At each end of a rack deck one member carries the two long bearers that hold up the middle. Please design it. Datum: its mid-length, and the deck's top face, with which it is level.

It is welded at both ends to upright 70 mm round tubes, centred 485 mm either side of the middle on its own centre line. The bearers, 30 mm wide and 70 mm high, butt against its inner face 145 mm either side of the middle, tops level. Each can bring 3,675 N. A 4 mm corner plate is welded to the inner face between 370 and 440 mm out at each end, its top 6 mm below the deck.

Hold 1.5 on yield. Nothing may hang lower than 80 mm below the deck, because of forks. Outdoor use, no repainting; 20,000 a year.

The bearers load this member well in from its supports: 3,675 N x 340 mm = 1.25 kNm. In 70 x 30 mm S235 tube with a 2.5 mm wall that is 161 MPa, a margin of only 1.46. A 4 mm wall brings it to 113 MPa, so I take that.

The tube's corner radius is 6 mm, so the corner plate meets flat wall. The ends are sawn at 906 mm, then milled 3 mm deep to a 35 mm radius. They fit close round the uprights and the weld root is closed.

Since the ends are welded shut and the base is hot-dip galvanized, the tube needs its own openings. Two 12 mm holes sit 20 mm from each end: one in the inner wall, 18 mm down and just under the corner plate, for air, and one in the floor for zinc and rain. I drill none where the bearers land, because the bending is greatest there. The outer face stays plain.

The model, in FreeCAD:

```python
"""End rail. The outer face looks to -y."""

import FreeCAD as App
import Part
from FreeCAD import Vector

SPAN_Y = 970
SOCKET_D = 70
RAIL_W = 30
RAIL_H = 70
END_WALL, END_R = 4, 6  # the end rails carry both bearers
COPE = 3  # depth of the hollow in which a rail's end takes the socket
END_HOLE_D, END_HOLE_IN = 12, 20  # at each end of a rail or bearer: an air hole in one wall and a sump hole in the floor
AIR_DROP = 18  # just under the gusset
END_L = SPAN_Y - SOCKET_D + 2 * COPE


def rounded_bar(length, w, h, r, top):
    """Along x, centred, with its long edges rounded and its top face at z = top."""
    bar = Part.makeBox(length, w, h, Vector(-length / 2, -w / 2, top - h))
    long_edges = [e for e in bar.Edges if abs(e.Vertexes[0].X - e.Vertexes[1].X) > 1e-6]
    return bar.makeFillet(r, long_edges)


def box_tube(w, h, wall, r, length):
    """Along x, centred, with its top face at z = 0."""
    outer = rounded_bar(length, w, h, r, 0)
    inner = rounded_bar(length, w - 2 * wall, h - 2 * wall, r - wall, -wall)
    return outer.cut(inner)


def vented_rail(length, wall, r):
    """Rail tube that is open at both ends: high in its +y wall for air, and in its floor for zinc and rain."""
    pitch = length - 2 * END_HOLE_IN
    rail = box_tube(RAIL_W, RAIL_H, wall, r, length)
    for x in (-pitch / 2, pitch / 2):
        air_hole = Part.makeCylinder(END_HOLE_D / 2, RAIL_W, Vector(x, 0, -AIR_DROP), Vector(0, 1, 0))
        sump_hole = Part.makeCylinder(END_HOLE_D / 2, RAIL_H / 2, Vector(x, 0, -RAIL_H))
        rail = rail.cut(air_hole).cut(sump_hole)
    return rail


length = END_L
wall = END_WALL
r = END_R

socket_x = (length - 2 * COPE + SOCKET_D) / 2
socket = Part.makeCylinder(SOCKET_D / 2, RAIL_H, Vector(socket_x, 0, -RAIL_H))
opposite_socket = socket.rotated(Vector(0, 0, 0), Vector(0, 0, 1), 180)

result = vented_rail(length, wall, r).cut(socket).cut(opposite_socket)
Part.show(result)
```
